- Job: hold down and centre the rear edge of a drone's battery hatch, which lifts straight up.
- Datum: tip of the shut latch bolt, on its axis. x is sideways, y aft, z up.
- Bolt: 4 mm in diameter, comes from aft along y, and withdraws 8 mm.
- Hatch: its inner face is about 10.6 mm above the datum and nearly flat here. Its rear edge is about 19 mm aft.
- Fixed ear on the fuselage: a vertical 5.4 mm hole at x 18, y 1. The ear's top is about 7.5 mm above the datum, and it is 3.1 mm thick.
- Load: 20 N upward from suction in flight.
- Outdoors, -10 to 45 °C.
- 60 a year.

Two things must line up when the hatch drops: the hatch with the fuselage, and the bolt with its hole. One piece does both, so their spacing cannot drift. Its curved top, peg and cross hole suit powder-printed PA12 without tooling.

The top follows the hatch's inner face and is bonded there. The main block is 22 × 14 mm, so 20 N puts well under 0.1 MPa on the glue.

A 5 mm peg stands down into the ear's 5.4 mm hole. It is straight for 4 mm, then tapers to 1.5 mm, so it finds the hole before the hatch is down.

The bolt enters the block by 7 mm, through a 4.4 mm hole. Withdrawn by 8 mm, it clears the block by 1 mm. A 9 mm countersink leads it in if the hatch sits slightly off.

The model, in CadQuery:

```python
"""Hatch catch. Bonded under the hatch's rear edge: its tapered peg centres the hatch, and the bolt shoots into its countersunk hole.

The axes run as in the brief, but the origin is the aircraft's: the shut bolt's tip lies at (0, -181, 421).
"""

import math
import cadquery as cq

BOND = 0.15  # glue line
FIT = 0.2  # play all round the bolt in its hole
NOSE_Y, TAIL_Y = -824, 1236
BODY_ROWS = [  # y, half width, belly, crown, fullness above and below
    (NOSE_Y, 0, 292, 292, 2, 2),
    (-800, 32, 262, 326, 2, 2),
    (-740, 63, 235, 366, 2.1, 2.1),
    (-620, 97, 202, 412, 2.4, 2.3),
    (-450, 112, 178, 431, 2.8, 2.5),
    (-200, 118, 164, 433, 3.2, 2.6),
    (150, 112, 164, 422, 3.2, 2.6),
    (550, 92, 183, 394, 2.9, 2.5),
    (950, 72, 217, 373, 2.4, 2.3),
    (TAIL_Y, 55, 256, 366, 2, 2),
]
BODY_WALL, BODY_DRAFT = 1.15, 1.5
LINING = BODY_WALL + BOND  # the catch's top lies this far under the hatch's outer face
BOLT_Z = 421
BOLT_D = 4
CATCH_Y = (-188, -174)
CATCH_SINK = 9
HATCH_PEG = (18, -180)
HATCH_PEG_D = 5


def spline(points):
    return cq.Edge.makeSpline([cq.Vector(*p) for p in points], parameters=list(range(len(points))))


def block(x0, x1, y0, y1, z0, z1):
    return cq.Workplane("XY", origin=(x0, y0, z0)).box(x1 - x0, y1 - y0, z1 - z0, centered=False)


def fair_curve(xs, ys):
    """The natural cubic spline through the points, as a function."""
    h = [b - a for a, b in zip(xs, xs[1:])]
    slope = [(b - a) / d for a, b, d in zip(ys, ys[1:], h)]
    m = [0.0] * len(xs)
    for _ in range(40):
        for k in range(1, len(h)):
            m[k] = (6 * (slope[k] - slope[k - 1]) - h[k - 1] * m[k - 1] - h[k] * m[k + 1]) / (2 * (h[k - 1] + h[k]))

    def value(x):
        k = min(max(sum(x > v for v in xs) - 1, 0), len(h) - 1)
        t = x - xs[k]
        return ys[k] + t * (slope[k] - h[k] * (2 * m[k] + m[k + 1]) / 6) + t * t * m[k] / 2 + t**3 * (m[k + 1] - m[k]) / (6 * h[k])
    return value


BODY_LINES = [fair_curve([math.sqrt(r[0] - NOSE_Y) for r in BODY_ROWS], [r[k] for r in BODY_ROWS]) for k in range(1, 6)]


def station(y, inset=0.0):
    """Half width, middle height, half height and fullness of the fuselage at y, inset under its face."""
    here, on = ([line(math.sqrt(v - NOSE_Y)) for line in BODY_LINES] for v in (y, y + 0.01))
    w, low, top = (here[k] + way * inset * math.hypot(1, (on[k] - here[k]) / 0.01) for k, way in enumerate((-1, 1, -1)))
    return w, (low + top) / 2, (top - low) / 2, max(here[3], 2), max(here[4], 2)


def flank(y, inset=0.0, side=1):
    """The section's half from crown to belly; both lean away from the seam by the tool's draft."""
    w, mid, h, above, below = station(y, inset)
    points = []
    for k in range(25):
        s, c = math.sin(k * math.pi / 24), math.cos(k * math.pi / 24)
        n = above if c > 0 else below
        r = (abs(s) ** n + abs(c) ** n) ** (-1 / n)
        x = w * r * s
        points.append((side * x, y, mid + (h - x * math.tan(math.radians(BODY_DRAFT))) * r * c))
    return spline(points)


def to_skin(start, way, inset=0.0):
    """Where a line from inside the fuselage meets its skin."""
    near, far = 0.0, 300.0
    for _ in range(30):
        p = cq.Vector(*start) + cq.Vector(*way) * ((near + far) / 2)
        w, mid, h, above, below = station(p.y, inset)
        n = above if p.z > mid else below
        inside = abs(p.x / w) ** n + abs((p.z - mid) / (h - abs(p.x) * math.tan(math.radians(BODY_DRAFT)))) ** n < 1
        near, far = ((near + far) / 2, far) if inside else (near, (near + far) / 2)
    return p


def stations(y0, y1, count):
    """Evenly spread, but closer toward the nose."""
    a, b = math.sqrt(y0 - NOSE_Y), math.sqrt(y1 - NOSE_Y)
    return [NOSE_Y + (a + (b - a) * k / (count - 1)) ** 2 for k in range(count)]


def body_section(y, inset=0.0):
    return cq.Wire.assembleEdges([flank(y, inset), flank(y, inset, side=-1)])


def hull(y0, y1, inset=0.0):
    """A length of the fuselage's solid form."""
    sections = [body_section(y, inset) for y in stations(y0, y1, 4 + round((y1 - y0) / 70))]
    return cq.Workplane(obj=cq.Solid.makeLoft(sections))


PEG_TOP = to_skin((*HATCH_PEG, 300), (0, 0, 1), LINING + 1).z

x, y = HATCH_PEG
peg = (
    cq.Workplane("XZ", origin=(x, y, PEG_TOP))
    .polyline([(0, 0), (HATCH_PEG_D / 2, 0), (HATCH_PEG_D / 2, -4.5), (1.5 / 2, -11), (0, -11)])
    .close()
    .revolve(360, (0, 0, 0), (0, 1, 0))
)

result = (
    block(-11, 11, *CATCH_Y, BOLT_Z - 6.5, 440)
    .union(block(0, x + 5, *CATCH_Y, PEG_TOP - 0.5, 440))
    .intersect(hull(CATCH_Y[0] - 10, CATCH_Y[1] + 10, LINING))
    .union(peg)
    .copyWorkplane(cq.Workplane("ZX", origin=(0, CATCH_Y[1], BOLT_Z)))
    .cskHole(BOLT_D + 2 * FIT, CATCH_SINK, 70, depth=20)
)
```
